A belt drive on the left flank of a robot's forearm needs a cover. Positions are taken from the front pulley's axis, with the casting's face as zero height.

- The face ends in a 43 mm radius about that axis, and runs back 200 mm at a height of 86 mm. The cover takes the front 188 mm of that.
- M4 threads in the face: 37 mm forward on the centre line; 62 mm back and 180 mm back, each at ±35 mm.
- Shafts at 0 and 147 mm back stand 7 mm above the face and turn at up to 6,000 rpm.
- A soft gasket, 3 mm thick when free, is to work at 2 mm. It passes inside the screws.
- Coolant spray and IP67. Screw heads flush.
- 800 a year.

The spinning shaft ends set the depth. With a 2.5 mm wall, a cover 11 mm deep has its ceiling at 8.5 mm and clears them by 1.5 mm. It follows the casting's outline, 231 mm long with a round nose, and stops 12 mm short of the casting's rear end.

Moulded PBT-GF30 suits a shell that meets coolant daily, and all features pull one way, so the mould stays simple.

The screws stand outside the gasket, so plain ones will do. Each sits in a pocket 4 mm deep, flush with the face, within a boss joined to the side wall. At the rim the boss narrows to a 7 mm collar that lands on the casting. Tightening the screw then can't crush the gasket, which has a step 2 mm deep inside a 1.2 mm lip. The lip keeps direct spray off the sponge.

Two low round pads with small blind holes stand on the outer face.

The model, in CadQuery:

```python
"""Left cover. x runs forward, with the front pulley's axis at x = 335, y = 0; the casting's face is z = 0, and z looks outward."""

import cadquery as cq

FOREARM = 335
CLEARANCE = {3: 3.4, 4: 4.5, 5: 5.5, 6: 6.6, 8: 9}
COUNTERBORE = {3: 6, 4: 8, 5: 10, 6: 11}
DRAFT = 1.1
SPONGE_SQUEEZED = 2
COVER_WALL, COVER_LIP, COVER_BOSS = 2.5, 1.2, 6.4
COVER_STOP = 7
COVER_SEAT = 7
SECTION_HALF = 50
SECTION_CROWN = 7
SIDE_COVER_REAR, SIDE_COVER_HIGH, NOSE_R = 147, 11, SECTION_HALF - SECTION_CROWN
FOREARM_SCREWS = ((155, 35), (155, -35), (273, 35), (273, -35), (372, 0))
FOREARM_PAD = (236, 32, 11, 1.5)  # x, y, diameter, height


def outline(inset=0):
    """The rim's outline, or the one that lies so far inside it: a round nose and two rounded rear corners."""
    rear, half, r = SIDE_COVER_REAR + inset, NOSE_R - inset, 7 - inset
    return (
        cq.Workplane("XY")
        .moveTo(rear + r, -half)
        .lineTo(FOREARM, -half)
        .threePointArc((FOREARM + half, 0), (FOREARM, half))
        .lineTo(rear + r, half)
        .tangentArcPoint((rear, half - r), relative=False)
        .lineTo(rear, r - half)
        .tangentArcPoint((rear + r, -half), relative=False)
        .close()
    )


def shell(inset, edge, draft=2):
    """The pan's outer body, or the one that lies so far inside it."""
    return outline(inset).extrude(SIDE_COVER_HIGH - inset, taper=draft).faces(">Z").edges().fillet(edge)


def cover_outside():
    """What the mould's cavity forms: the skin with its pads, screw pockets and windows."""
    x, y, d, high = FOREARM_PAD
    spots, top = [(x, y), (x, -y)], SIDE_COVER_HIGH + high
    pads = (
        cq.Workplane("XY", origin=(0, 0, SIDE_COVER_HIGH - 1))
        .pushPoints(spots)
        .circle(d / 2)
        .extrude(high + 1, taper=10)
    )
    pockets = (
        cq.Workplane("XY", origin=(0, 0, COVER_SEAT))
        .pushPoints(FOREARM_SCREWS)
        .circle(COUNTERBORE[4] / 2)
        .extrude(top + 1 - COVER_SEAT, taper=-DRAFT)
    )
    holes = (
        cq.Workplane("XY", origin=(0, 0, -1))
        .pushPoints(FOREARM_SCREWS)
        .circle(CLEARANCE[4] / 2)
        .extrude(top + 2)
    )
    windows = (
        cq.Workplane("XY", origin=(0, 0, SIDE_COVER_HIGH - 0.5))
        .pushPoints(spots)
        .circle(3.5 / 2)
        .extrude(high + 0.5)
    )
    return shell(0, 3).union(pads).cut(pockets).cut(holes).cut(windows)


def cover_room():
    """What the mould's core forms: the room inside, less its bosses, with the step for the gasket."""
    top = SIDE_COVER_HIGH - COVER_WALL + 1
    # each screw's boss runs out to the sides of the rim beside it
    rear_ears = (
        cq.Workplane("XY")
        .pushPoints([(155 - 10, 35 + 10), (155 - 10, -35 - 10)])
        .rect(20, 20)
        .offset2D(COVER_BOSS)
        .extrude(top, taper=-DRAFT)
    )
    reach = NOSE_R - 35
    side_ears = (
        cq.Workplane("XY")
        .pushPoints([(273, 35 + reach / 2), (273, -35 - reach / 2)])
        .slot2D(reach + 2 * COVER_BOSS, 2 * COVER_BOSS, 90)
        .extrude(top, taper=-DRAFT)
    )
    reach = FOREARM + NOSE_R - 372
    nose_ear = (
        cq.Workplane("XY")
        .center(372 + reach / 2, 0)
        .slot2D(reach + 2 * COVER_BOSS, 2 * COVER_BOSS)
        .extrude(top, taper=-DRAFT)
    )
    step = outline(COVER_LIP).extrude(SPONGE_SQUEEZED)
    # each ear presses the gasket round a collar
    collars = cq.Workplane("XY").pushPoints(FOREARM_SCREWS).circle(COVER_STOP / 2).extrude(top)
    return shell(COVER_WALL, 0.8).cut(rear_ears).cut(side_ears).cut(nose_ear).union(step).cut(collars)


result = cover_outside().cut(cover_room())
```
